A small pin carries the ball bearing that rolls in a slot and keeps a pump's carriage from swinging round its guide rod. It sits in a reamed 5 mm hole, 11 mm deep, in the floor of a 9.06 mm wide groove in the aluminium carriage; measured from that floor, the bearing (625: 5 mm bore, 16 outside, 5 wide, inner ring 8.5 across) must run from 4 to 9 mm out. The side force reaches 29 N when the motor stalls, the box is dry, and 150 pins are needed a year.

Three diameters on one axis do the job, so the pin is turned from stainless steel 303 in one go, 19 mm long.

The shank is 5.03 mm by 10, a press fit of 0.03 in the reamed hole, with a 0.4 mm lead-in. A collar 4 mm long stops on the groove's floor and sets the bearing's distance. At 7.5 mm across it fits the groove and stays inside the 8.5 mm inner ring, so it cannot rub on the outer one. The bearing's seat is 5.006 mm by 5, a light press that needs no clip or screw in front.

The force acts 6.5 mm from the floor. There the 5.03 mm shank sees 29 × 6.5 / 12.5 = 15 MPa, which is little for this steel.

CAD program (FreeCAD, mm):

```python
"""Roller pin. z = 0 is its free end, at the bearing; the groove's floor is at z = 9, and the shank runs on into the carriage to z = 19."""

import FreeCAD as App
import Part
from FreeCAD import Vector

LEAD_IN, EDGE = 0.4, 0.3
B625_BORE, B625_W = 5, 5
B625_SHAFT = B625_BORE + 0.006
PANEL_T = 8
ROD_Y = 32
CARRIAGE_W = 32
GROOVE_DEPTH = 2
ROLLER_Y = PANEL_T + 1
PIN_SHANK, PIN_COLLAR = 10, 7.5
PIN_SEAT = ROD_Y - CARRIAGE_W / 2 + GROOVE_DEPTH - ROLLER_Y
PIN_END = PIN_SEAT + PIN_SHANK


def end_edges(shape, z):
    return [e for e in shape.Edges if abs(e.CenterOfMass.z - z) < 1e-4]


journal = Part.makeCylinder(B625_SHAFT / 2, B625_W)
collar = Part.makeCylinder(PIN_COLLAR / 2, PIN_SEAT - B625_W, Vector(0, 0, B625_W))
shank = Part.makeCylinder((B625_BORE + 0.03) / 2, PIN_SHANK, Vector(0, 0, PIN_SEAT))

pin = journal.fuse(collar).fuse(shank).removeSplitter()
pin = pin.makeChamfer(EDGE, end_edges(pin, 0))
pin = pin.makeChamfer(LEAD_IN, end_edges(pin, PIN_END))

result = pin
Part.show(result)
```
